This is the left wing panel of a 2.0 kg drone that hovers and flies at 17 m/s; 1,500 are needed a year, and hirers pull them off and push them on outdoors. With x from the centre plane, y aft from the nose and z up, it starts at a root rib at x 41 to 50, whose flat-bottomed section runs from y 161 to 349 with its underside at z 206. It may reach x 600. Two loose tubes enter it: 10 mm at y 214, z 217, to x 240, and 6 mm at y 280, z 212, to x 190. A motor nacelle 44 mm wide clamps round it at x 168; its motor tilts about an axis at y 69, z 213, and lifts 6.5 N there in hover. An aileron from x 203 to 475 hinges at y 306 on the underside, driven by an 11 mm thick servo 48 mm ahead. Leads run from the root to nacelle, servo and a tip light. They start at a plug 22 x 8 mm in the rib, at y 192, z 215. A springy latch 21 mm wide, at y 232 with its underside at z 227.5, reaches out over the rib to x 74. At 3 g the panel lifts 29 N.

Bead foam, steam-moulded, is light, shrugs off knocks and takes all these seats in one shot; the yearly number pays for the mould. The panel reaches x 540, and its chord narrows from 188 to 141 mm before the tip sweeps back and curls up.

The mould opens up and down, so servo, tubes, stiffener and leads all lie in grooves that open downward, with 2° of draft, or 4° where the mould's halves meet. Foam strips and tape close the grooves. The strips glued in under the tubes press the lift into them, so those glue joints carry load.

A slot for a 2 mm carbon rod runs from x 58 out to the tip light; the rod helps the foam beyond the main tube's end. The trailing edge is 3.1 mm thick, as thin as beads fill. For the same reason the lead channel narrows under the nacelle: beyond x 146 its rear wall moves from y 193 to y 192. Straight on, it would leave only 2.6 mm to the screw hole at x 155, 0.5 mm too thin; now 3.6 mm parts them.

At the root a stepped spigot goes into the rib. The upper skin is recessed there for the latch, with a hollow for a fingernail under its tip. A shallow seat locates the nacelle.

The part in build123d (millimetres):

```python
"""Left wing."""

import math
from functools import cache
from build123d import *

CUT, KEEP = Mode.SUBTRACT, Mode.INTERSECT
DRAFT, FOAM_DRAFT, SHUT_DRAFT = 1, 2, 4  # the last in windows, where the mould's halves shut on each other
WALL, SKIN = 1.5, 1.4  # moulded housings; ribs and nacelles
COVE = WALL / 2
EDGE = 3.1  # land at the trailing edges, as thin as beads fill
WING_Z = 206
WING_ROOT, WING_OUTER = (41, 161, 349, 23.2, 0), (490, 195, 336, 16.2, 0)
WING_TIP = [WING_OUTER, (503, 199, 335.7, 15.7, 0), (513, 212, 336, 14.3, 0.3), (523, 237, 337.5, 12.5, 1.6),
            (530, 264, 340, 11.8, 4.4), (535.5, 295, 343, 10.8, 9.5), (538.5, 315, 344.3, 9, 14), (540, 327, 345, 4.5, 17)]
FOIL = [(1, 0), (0.85, 0.345), (0.7, 0.628), (0.5, 0.9), (0.3, 1), (0.17, 0.94), (0.08, 0.77), (0.025, 0.556), (0.005, 0.41),
        (0, 0.3), (0.006, 0.2), (0.03, 0.115), (0.08, 0.05), (0.16, 0.012), (0.27, 0)]  # shares of chord and thickness
RIB_JOINT = WING_ROOT[0]
RIB_OUT = 50
SPAR_Y, SPAR_D, SPAR_REACH, SPAR_COVER = 214, 10, 240, 6
REAR_SPAR_Y, REAR_SPAR_D, REAR_SPAR_REACH, REAR_SPAR_COVER = 280, 6, 190, 3
SPAR_Z, REAR_SPAR_Z = WING_Z + SPAR_COVER + SPAR_D / 2, WING_Z + REAR_SPAR_COVER + REAR_SPAR_D / 2
SPARS = [(SPAR_Y, SPAR_Z, SPAR_D, SPAR_REACH), (REAR_SPAR_Y, REAR_SPAR_Z, REAR_SPAR_D, REAR_SPAR_REACH)]
SPAR_COVER_X = 64
STIFFENER_D = 2
WING_STIFFENER_Y = 228
WING_STIFFENER_Z = 209
WING_PLUG_Y, WING_PLUG_Z, WING_PLUG_W, WING_PLUG_H = 192, 215, 22, 8
POWER_WAY, SERVO_WAY_X, SERVO_WAY_Y, CHANNEL_COVER = (183, 193), 58, 243, 3  # cable channels
LIGHT_X, LIGHT_Y, LIGHT_L, LIGHT_W, LIGHT_H = 512, 268, 30, 5, 4
LATCH_Y = 232
LATCH_W = 21
LATCH_X = (25.5, 74)
LATCH_Z = 227.5
AILERON_X, AILERON_Y, AILERON_HORN_X, AILERON_RANGE = (203, 475), 306, 213, (-28, 22)
ROD_L = 48
SERVO_T, SERVO_Y, SERVO_X, SERVO_LUG = 11, (-17, 6), (6, 25), 4.5
HINGE_GAP = 1.2
TILT_X = 168
TILT_Y = 69
TILT_Z = 213
CUFF_HALF = 22
CUFF_TAIL_HALF = 14
CUFF_TOP_Y = 163
CUFF_BOTTOM_Y = 138
NACELLE_SCREWS = [(-9, 29), (9, 29), (-13, 131), (13, 131)]


def across(x):
    """Sketch plane of y and z, facing +x."""
    return Plane.YZ.offset(x)


def level(z):
    """Sketch plane of x and y, facing +z."""
    return Plane.XY.offset(z)


def patch(plane, points, r=0):
    """A polygon with corners rounded to r."""
    turn = sum(a[0] * b[1] - a[1] * b[0] for a, b in zip(points, points[1:] + points[:1]))
    face = Face(Wire.make_polygon(points if turn > 0 else points[::-1]))
    return plane * (face.fillet_2d(r, face.vertices()) if r else face)


def panel(plane, u0, u1, v0, v1, r=0):
    return patch(plane, [(u0, v0), (u1, v0), (u1, v1), (u0, v1)], r)


def disc(plane, u, v, d):
    return plane * Pos(u, v) * Face(Wire.make_circle(d / 2))


def even(rows, count):
    """Rows at even steps, on curves that pass through the given ones and never overshoot them."""
    steps = [math.hypot(b[0] - a[0], max(abs(v - u) for u, v in zip(a[1:], b[1:]))) for a, b in zip(rows, rows[1:])]
    rates = [[(v - u) / h for u, v in zip(a, b)] for a, b, h in zip(rows, rows[1:], steps)]
    slopes = [rates[0], *([2 * p * q / (p + q) if p * q > 0 else 0 for p, q in zip(a, b)] for a, b in zip(rates, rates[1:])), rates[-1]]
    out = []
    for i in range(count):
        s, k = i * sum(steps) / (count - 1), 0
        while k < len(steps) - 1 and s > steps[k]:
            s, k = s - steps[k], k + 1
        t, h = s / steps[k], steps[k]
        out.append([(1 + 2 * t) * (1 - t) ** 2 * a + t * (1 - t) ** 2 * h * p + t * t * (3 - 2 * t) * b + t * t * (t - 1) * h * q
                    for a, b, p, q in zip(rows[k], rows[k + 1], slopes[k], slopes[k + 1])])
    return out


def foil(x, front, back, thickness, rise=0, base=WING_Z, grow=0):
    """The flat-bottomed wing section at x, offset outward by grow."""
    shares = list(FOIL)
    if grow < 0:  # a room ends where its two skins come together
        t = max(0, -2 * grow + 2.2 - EDGE) / thickness
        shares[0] = (1 - t * (1 - FOIL[1][0]) / FOIL[1][1], t)
    nose, land = [c for c, _ in FOIL].index(0), min(EDGE + rise / 4, thickness)
    points = [Vector(front + c * (back - front), base + rise + t * thickness + (land * c if k < nose else 0)) for k, (c, t) in enumerate(shares)]
    knots = [math.copysign(math.sqrt(c), k - nose) for k, (c, _) in enumerate(FOIL)]
    moved = []
    for k, p in enumerate(points):
        ways = [(points[j + 1] - points[j]) / (points[j + 1] - points[j]).length ** 2 for j in (k - 1, k) if 0 <= j < len(points) - 1]
        way = sum(ways, Vector()).normalized() if k < len(points) - 1 else Vector(1, 0)
        moved.append(p + Vector(way.Y, -way.X) * grow)
    heel = Vector(moved[0].X, moved[-1].Y)
    ends = [(moved[1] - moved[0]) / (knots[1] - knots[0]), Vector((moved[-1].X - moved[-2].X) / (knots[-1] - knots[-2]) * 1.1, 0)]
    curve = Edge.make_spline(moved, ends, parameters=knots, scale=False)
    return across(x) * Wire([curve, Edge.make_line(moved[-1], heel), Edge.make_line(heel, moved[0])])


def wing_row(x, rows=(WING_ROOT, WING_OUTER)):
    """Leading edge, trailing edge, thickness and rise of a straight panel at x."""
    a, b = rows
    return [p + (q - p) * (x - a[0]) / (b[0] - a[0]) for p, q in zip(a[1:], b[1:])]


def root_body(x0, grow0, x1, grow1):
    """The root section from x0 to x1."""
    return Solid.make_loft([foil(x0, *WING_ROOT[1:], grow=grow0), foil(x1, *WING_ROOT[1:], grow=grow1)], ruled=True)


AILERON_FRAME = Plane(origin=(AILERON_HORN_X, AILERON_Y, WING_Z))
AILERON_LIFT = SERVO_T / 2


def servo_axis(lift):
    """y and z of the servo's axis in its surface's frame."""
    return -math.sqrt(ROD_L ** 2 - lift ** 2), lift


@cache
def servo_pocket(lift, floor, way, draft=FOAM_DRAFT):
    """Room for a servo and its arm in the frame of its surface, open toward way (+1 or -1 along z)."""
    y, z = servo_axis(lift)
    plane, depth = level(z - way * floor), way * 16
    with BuildPart() as room:
        extrude(panel(plane, SERVO_X[0] - 0.1, SERVO_X[1], y + SERVO_Y[0], y + SERVO_Y[1], 0.3), depth, taper=-draft)
        extrude(panel(plane, SERVO_X[0] + 2.5, SERVO_X[0] + 5, y + SERVO_Y[0] - SERVO_LUG - 0.3, y + SERVO_Y[1] + SERVO_LUG + 0.3, 0.3), depth, taper=-draft)
        extrude(panel(plane, -2.5, SERVO_X[0] + 3.5, y - 9, y + 9, 1), depth, taper=-draft)
    return room.part


def hinge_cuts(x0, x1, bevel, way=1):
    """The notch for a surface, and the block that it is cut from, in its frame; its front is bevelled on the side way."""
    high, gap = 20 * way, HINGE_GAP / 2
    with BuildPart() as notch:
        extrude(panel(level(-way), x0 - 0.6, x1 + 0.6, -gap, 70), high, taper=-FOAM_DRAFT)
        extrude(panel(level(-way), x0 - 0.6, x1 + 0.6, -gap, 70), -high / 3, taper=-FOAM_DRAFT)
    with BuildPart() as block:
        lean = math.tan(math.radians(bevel))
        extrude(patch(across(x0), [(gap, -high / 3), (gap, 0), (gap + abs(high) * lean, high), (70, high), (70, -high / 3)]), x1 - x0)
        extrude(panel(level(-high / 3), x0, x1, -5, 80), high * 4 / 3, taper=DRAFT, mode=KEEP)
    return notch.part, block.part


WING_TIP_ROWS = even(WING_TIP, 14)


@cache
def wing_skin():
    with BuildPart() as skin:
        loft([Face(foil(RIB_OUT, *wing_row(RIB_OUT))), Face(foil(*WING_OUTER))], ruled=True)
        loft([Face(foil(*row)) for row in WING_TIP_ROWS])
    return skin.part


@cache
def cuff_body(grow, half=60):
    """The wing's section where the nacelle sits on it, about the tilt axis."""
    front, back, thickness, _ = wing_row(TILT_X + CUFF_HALF)
    section = Face(foil(-half, front - TILT_Y, back - TILT_Y, thickness, base=WING_Z - TILT_Z, grow=grow - 0.4))
    return Solid.extrude(section, (2 * half, 0, 0))


@cache
def cuff_plan(play=0):
    """The cuff's outline above and below the nacelle's parting."""
    half, tail = CUFF_HALF + play, CUFF_TAIL_HALF + play
    with BuildPart() as plan:
        extrude(patch(level(0), [(-half, 85), (half, 85), (half, 125), (tail, CUFF_TOP_Y + play), (-tail, CUFF_TOP_Y + play), (-half, 125)], 8), 22, taper=DRAFT)
        extrude(panel(level(0), -half, half, 85, CUFF_BOTTOM_Y + play, 5), -14, taper=DRAFT)
    return plan.part


def spar_groove(y, z, d, reach):
    r, mouth = d / 2 + 0.05, d / 2 + 0.05 + (z - WING_Z + 1) * math.tan(math.radians(FOAM_DRAFT))
    with BuildPart() as groove:
        with BuildSketch(across(RIB_JOINT)):
            with BuildLine():
                Polyline((y - r, z), (y - mouth, WING_Z - 1), (y + mouth, WING_Z - 1), (y + r, z))
                ThreePointArc((y + r, z), (y, z + r), (y - r, z))
            make_face()
        extrude(amount=reach - RIB_JOINT + 5, dir=(1, 0, 0))
        split(bisect_by=Plane(origin=(reach + 0.3, y, z + r), z_dir=(-1, 0, -0.04)))
    return groove.part


def tongue(plane, play):
    """The outline of the wing latch."""
    r, end = LATCH_W / 2 + play, LATCH_X[1] - LATCH_W / 2
    with BuildSketch(plane) as outline:
        with BuildLine():
            Polyline((end, LATCH_Y + r), (LATCH_X[0] - play, LATCH_Y + r), (LATCH_X[0] - play, LATCH_Y - r), (end, LATCH_Y - r))
            ThreePointArc((end, LATCH_Y - r), (end + r, LATCH_Y), (end, LATCH_Y + r))
        make_face()
    return outline.sketch.face()


@cache
def wing_channels():
    """In the underside: room for spars, stiffener, servo and tip light, and channels for their leads."""
    under = level(WING_Z - 1)
    with BuildPart() as channels:
        add([*(spar_groove(*spar) for spar in SPARS), AILERON_FRAME * servo_pocket(AILERON_LIFT, SERVO_T / 2, -1)])
        extrude(panel(under, RIB_JOINT - 3, SPAR_COVER_X - 2, WING_PLUG_Y - WING_PLUG_W / 2 - 1.5, SPAR_Y, 2), WING_PLUG_Z + WING_PLUG_H / 2 - WING_Z + 1.8, taper=SHUT_DRAFT)
        (front, back), cuff = POWER_WAY, TILT_X - CUFF_HALF
        extrude(patch(under, [(RIB_OUT, front), (TILT_X + 5, front), (TILT_X + 5, back - 1), (cuff + 4, back - 1), (cuff, back), (RIB_OUT, back)], 2),
                CHANNEL_COVER + 7, taper=FOAM_DRAFT)  # narrower under the nacelle, so that beads fill the wall beside its screw
        extrude(panel(under, TILT_X - 6.5, TILT_X + 6.5, 160, POWER_WAY[1] + 0.8, 2.5), 25, taper=SHUT_DRAFT)
        extrude([panel(under, SERVO_WAY_X - 3.5, SERVO_WAY_X + 3.5, SPAR_Y, SERVO_WAY_Y + 2, 1),
                 panel(under, SERVO_WAY_X - 3, AILERON_HORN_X + 10, SERVO_WAY_Y - 2.5, SERVO_WAY_Y + 2.5, 1)], 5.5, taper=FOAM_DRAFT)
        extrude(panel(under, LIGHT_X - LIGHT_W / 2 - 0.3, LIGHT_X + LIGHT_W / 2 + 0.3, WING_STIFFENER_Y - 2, LIGHT_Y + LIGHT_L / 2 + 0.3, 1), LIGHT_H + 1, taper=FOAM_DRAFT)
        extrude(panel(under, SERVO_WAY_X, LIGHT_X, WING_STIFFENER_Y - 1.2, WING_STIFFENER_Y + 1.2), WING_STIFFENER_Z - WING_Z + STIFFENER_D / 2 + 1.1, taper=FOAM_DRAFT)
        extrude([disc(under, TILT_X + x, TILT_Y + y, 9) for x, y in NACELLE_SCREWS[2:]], 25, taper=SHUT_DRAFT)
    return channels.part


@cache
def make_left_wing():
    with BuildPart() as spigot:  # goes into the root rib
        add(root_body(RIB_JOINT + WALL + 0.1, -SKIN - 0.3, RIB_OUT + 2, -SKIN - 0.3))
        extrude(panel(level(WING_Z), 0, 80, WING_PLUG_Y, 320), 30, taper=FOAM_DRAFT, mode=KEEP)
        fillet(spigot.faces().sort_by(Axis.X)[0].edges(), COVE)
    with BuildPart() as wing:
        add([wing_skin(), spigot.part])
        add(AILERON_FRAME * aileron_cuts()[0], mode=CUT)
        add(Pos(TILT_X, TILT_Y, TILT_Z) * (cuff_plan(0.3) - cuff_body(0)), mode=CUT)
        extrude(tongue(level(LATCH_Z - 0.3), 0.4), 5, dir=(0, 0, 1), taper=-FOAM_DRAFT, mode=CUT)
        extrude(panel(level(LATCH_Z - 2.2), RIB_JOINT, RIB_OUT + 0.3, LATCH_Y - LATCH_W / 2 - 2.3, LATCH_Y + LATCH_W / 2 + 2.3, 0.5), 6, taper=-FOAM_DRAFT, mode=CUT)
        extrude([panel(level(LATCH_Z - 1.8), RIB_OUT - 1, RIB_OUT + 6, LATCH_Y - 8, LATCH_Y + 8, 1), disc(level(LATCH_Z - 1.8), LATCH_X[1] - 1, LATCH_Y, 9)],
                5, taper=-FOAM_DRAFT, mode=CUT)  # for the latch's barb, and a fingernail under its tip
        add(wing_channels(), mode=CUT)
    return wing.part


@cache
def aileron_cuts():
    return hinge_cuts(AILERON_X[0] - AILERON_HORN_X, AILERON_X[1] - AILERON_HORN_X, AILERON_RANGE[1])


result = make_left_wing()
```
